A washing tank overflows on all four sides, and this part collects the liquid. Twenty a year.

Datum: the tank's centre in plan, x right, y to the rear, and z = 0 at the top of the pipe unions. The tank is 756 mm wide and 856 mm deep outside; two opposite corners, front right and rear left, have a 7 mm radius. Its overflow notches end at z = 106 and its rim is at z = 126.

- Pump suction: bore 29.7 mm, welded from below at x = -230, y = -488.
- Spill pipe: 33.7 mm outside, passes up through the bottom at x = 200, y = -488.
- Two spray feeds: bore 17.3 mm, enter from the front at x = ±335, z = 152.

Neighbouring tanks follow at 940 mm, and a moving part passes 545 mm behind the centre and reaches forward over the rear side, down to z = 210. Every fifth tank has a dryer on its right instead, whose sliding lid comes to x = 455, from z = 176 up. The sprays splash. The liquid is alkaline, at 60 °C.

The gutter is a tray with a hole in its floor for the tank, so one piece collects from all four sides and needs one weld line round the wall.

It is 896 mm wide, which leaves 44 mm to the next one at 940 mm pitch and 7 mm to the dryer's lid, and 1,060 mm deep, 15 mm short of the moving part behind. Inside, the channel is 68 mm wide at the sides and 100 mm at front and rear. The wider front takes both 33.7 mm pipes with room to weld round them.

The sides are 180 mm high. They end 54 mm above the tank's rim, to catch splashes, and give the spray feeds at 152 mm a wall to enter through.

The material is 2 mm stainless 316, laser-cut and folded. The corners are TIG welded to hold liquid. The tank opening follows the tank's two rounded corners, so the weld gap stays even. It is 0.5 mm clear all round, 757 x 857 mm, a gap that the weld still fills. A folded and welded tank can easily be 0.5 mm over size, and with only 0.1 mm clear all round the gutter would not go on.

The suction hole matches its pipe's bore, while the spill hole has to let its pipe through. It is 34.5 mm, as a 33.7 mm pipe may measure 34.0 mm, for which a hole of 33.8 mm is too tight.

The model, in build123d:

```python
"""Gutter. The overflow collar round all four weirs.

z is measured from the shop floor here: the brief's z = 0 is at GUTTER_Z, 1700.
"""

from build123d import *

def row(count, pitch, middle=0):
    """Evenly spaced places about a middle."""
    return [middle + (i - (count - 1) / 2) * pitch for i in range(count)]


BEND_RADIUS = {1.5: 2.5, 2: 2.5, 3: 4}  # inside radius for each sheet thickness
CORNER_GAP = 0.5  # between the bends of a tray
X, Y, Z = Vector(1, 0, 0), Vector(0, 1, 0), Vector(0, 0, 1)
CUT = Mode.SUBTRACT
BOTH = (-1, 1)
DEPTH = 3690
POST = 60
FRONT_Y, SHORT_Y, BEAM_POST_Y, REAR_Y = row(4, (DEPTH - POST) / 3, DEPTH / 2)
TANK_Y = SHORT_Y
TANK_W = 750
TANK_L = 850
TANK_T = 3
GUTTER_W, GUTTER_L, GUTTER_Z, GUTTER_H = 896, 1060, 1700, 180
SPILL_X = 200
SPRAY_D = 21.3
SPRAY_WALL = 2
SPRAY_X = 335
SPRAY_Z = 1852
PIPE_D = 33.7
PIPE_WALL = 2
PUMP_X = -230
OVERFLOW_Y = 752
TANK_GAP = 0.5  # all round the tank, which may be 0.5 over size; the weld fills it
SPILL_HOLE = 34.5  # the 33.7 pipe may measure 34.0


def boss(d, length, spots, way, mode=Mode.ADD):
    """Cylinders that run from each spot along way."""
    with Locations(*[Plane(spot, z_dir=way) for spot in spots]):
        Cylinder(d / 2, length, align=(Align.CENTER, Align.CENTER, Align.MIN), mode=mode)


def drill(d, depth, spots, way):
    """Holes that enter at each spot and run along way."""
    boss(d, depth, spots, way, CUT)


def prism(plane, outline, length, holes=(), rounds=0, mode=Mode.ADD):
    """An outline on a plane, extruded along the plane's normal."""
    with BuildSketch(plane) as section:
        Polygon(*outline, align=None)
        if rounds:
            fillet(section.vertices(), rounds)
        for hole in holes:
            Polygon(*hole, align=None, mode=CUT)
    extrude(section.sketch, length, dir=plane.z_dir, mode=mode)


def outline(u0, u1, v0, v1):
    return [(u0, v0), (u1, v0), (u1, v1), (u0, v1)]


def fold(plane, path, t, w0, w1):
    """Sheet t thick to the left of a path on a plane, with the brake's radius at each corner, from w0 to w1 along the normal."""
    points = [Vector(*p) for p in path]
    lefts = [Z.cross(b - a).normalized() for a, b in zip(points, points[1:])]
    pairs = list(zip([lefts[0], *lefts], [*lefts, lefts[-1]]))
    inner = [p + (a + b) * (t / (1 + a.dot(b))) for p, (a, b) in zip(points, pairs)]
    with BuildSketch(plane.offset(w0)) as section:
        Polygon(*points, *inner[::-1], align=None)
        for p, q, (a, b) in zip(points[1:-1], inner[1:-1], pairs[1:-1]):
            hollow, round_side = (q, p) if a.cross(b).Z > 0 else (p, q)
            fillet(section.vertices().sort_by_distance(hollow)[0], BEND_RADIUS[t])
            fillet(section.vertices().sort_by_distance(round_side)[0], BEND_RADIUS[t] + t)
    extrude(section.sketch, w1 - w0, dir=plane.z_dir)


def tray(plane, u0, u1, v0, v1, t, depth, open_sides="", tight=False):
    """A folded tray with its outer face on a plane and its flanges behind it; open_sides from left, right, bottom and top.

    A tight one holds liquid: its flanges meet corner to corner and are TIG welded, which also fills the bend reliefs.
    """
    left, right, bottom, top = (side not in open_sides for side in ("left", "right", "bottom", "top"))
    gap = BEND_RADIUS[t] + t + CORNER_GAP
    if left or right:
        fold(Plane(plane.origin, x_dir=plane.x_dir, z_dir=plane.y_dir), [(u0, depth)] * left + [(u0, 0), (u1, 0)] + [(u1, depth)] * right, t, v0 + gap * bottom, v1 - gap * top)
    if bottom or top:
        fold(Plane(plane.origin, x_dir=plane.y_dir, z_dir=-plane.x_dir), [(v0, depth)] * bottom + [(v0, 0), (v1, 0)] + [(v1, depth)] * top, t, gap * right - u1, -u0 - gap * left)
    for u, across_u in ((u0, 1), (u1, -1)) if tight else ():
        for v, across_v in ((v0, 1), (v1, -1)):
            for a, b, c, d in ((0, t, t + CORNER_GAP, gap), (t + CORNER_GAP, gap, 0, t)):
                prism(plane.offset(-depth), outline(*sorted((u + across_u * a, u + across_u * b)), *sorted((v + across_v * c, v + across_v * d))), depth - gap - t)


WALL_X, WALL_Y = TANK_W / 2 + TANK_T, TANK_L / 2 + TANK_T


def tank_plan(half_x, half_y, radius):
    """The tank's section: round where the walls are bent, square where they are welded."""
    with BuildSketch() as plan:
        Rectangle(2 * half_x, 2 * half_y)
        fillet([v for v in plan.vertices() if v.X * v.Y < 0], radius)
    return plan.sketch


with BuildPart() as gutter:
    tray(Plane((0, 0, GUTTER_Z), x_dir=X, z_dir=-Z), -GUTTER_W / 2, GUTTER_W / 2, -GUTTER_L / 2, GUTTER_L / 2, 2, GUTTER_H, tight=True)
    extrude(Pos(0, 0, GUTTER_Z) * tank_plan(WALL_X + TANK_GAP, WALL_Y + TANK_GAP, BEND_RADIUS[TANK_T] + TANK_T + TANK_GAP), 2, mode=CUT)
    drill(PIPE_D - 2 * PIPE_WALL, 2, [(PUMP_X, OVERFLOW_Y - TANK_Y, GUTTER_Z)], Z)
    drill(SPILL_HOLE, 2, [(SPILL_X, OVERFLOW_Y - TANK_Y, GUTTER_Z)], Z)
    drill(SPRAY_D - 2 * SPRAY_WALL, 2, [(s * SPRAY_X, -GUTTER_L / 2, SPRAY_Z) for s in BOTH], Y)

result = gutter.part
```
